You are designing the upper part of a square vacuum chamber, 197 mm inside. The lower part is a U-shaped trough, 203 mm wide outside, of 3 mm stainless 304. Its upright edges end 51.5 mm above the chamber axis. The joint between them must be vacuum tight.

Depths run from the trough's front edge:
- A mouth flange closes on the front edge, and a back plate at 289 mm.
- Stiffening hoops surround the tube at 25.2 to 28.2, 112 to 116 and 200 to 204 mm. Their openings are 204.6 mm square.
- Three vertical pipes with 16 mm necks enter the top at depth 275, x -78, 0 and 78.
- A small wire loop hangs inside at depth 15, x -85.

Design for a full atmosphere outside, 0.101 MPa, with at most 140 MPa of bending in the hot metal. Walls reach 250 °C. Inside there is water vapour, and alcohol when it is wiped, so no paint or plating. 600 a year.

Outside pressure sets the wall. The longest stretch between stiffeners is 85 mm, from the last hoop to the back plate. At 3 mm it bends with 0.101 x 85² / 12 = 61 N·mm per mm, or 6 x 61 / 3² = 41 MPa. A 1.5 mm wall would reach 162 MPa, over the limit. Three millimetres also matches the trough's edges for welding.

I use stainless 304, which bears vapour, alcohol and 250 °C bare. A dark oxide finish radiates heat to the load better than bright metal and adds no paint.

The roof is one sheet, 289 mm long, bent into an upside-down U with 50 mm sides. This puts both TIG seams on flat walls, where a torch reaches, and away from the corners, where a square tube bends hardest. The bends are 6 mm inside and 9 mm outside.

Three 16.3 mm holes take the pipe necks with 0.15 mm all round for welding. They lie close to the back plate, which supports the sheet there.

The part in CadQuery (millimetres):

```python
"""Chamber roof."""

import cadquery as cq

BORE, LENGTH = 197, 292
WALL = 3
BEND_R = 9
MOUTH_Y = 7
OUTSIDE = BORE / 2 + WALL
SEAM = OUTSIDE - 50  # where roof and trough meet
PORT_X = (-78, 0, 78)
PORT_Y = 285
PIPE_NECK = 16


def block(half, radius):
    """Block standing on the seam, as high above the axis as half its width, with its top corners rounded."""
    return (
        cq.Workplane("XY", origin=(0, SEAM, 0))
        .rect(2 * half, half - SEAM, centered=(True, False))
        .extrude(WALL - LENGTH)
        .edges("|Z and >Y")
        .fillet(radius)
    )


ports = (
    cq.Workplane("XZ")
    .pushPoints([(x, MOUTH_Y + WALL - PORT_Y) for x in PORT_X])
    .circle(PIPE_NECK / 2 + 0.15)
    .extrude(-2 * OUTSIDE)
)

roof = block(OUTSIDE, BEND_R).cut(block(OUTSIDE - WALL, BEND_R - WALL)).cut(ports)

result = roof
```
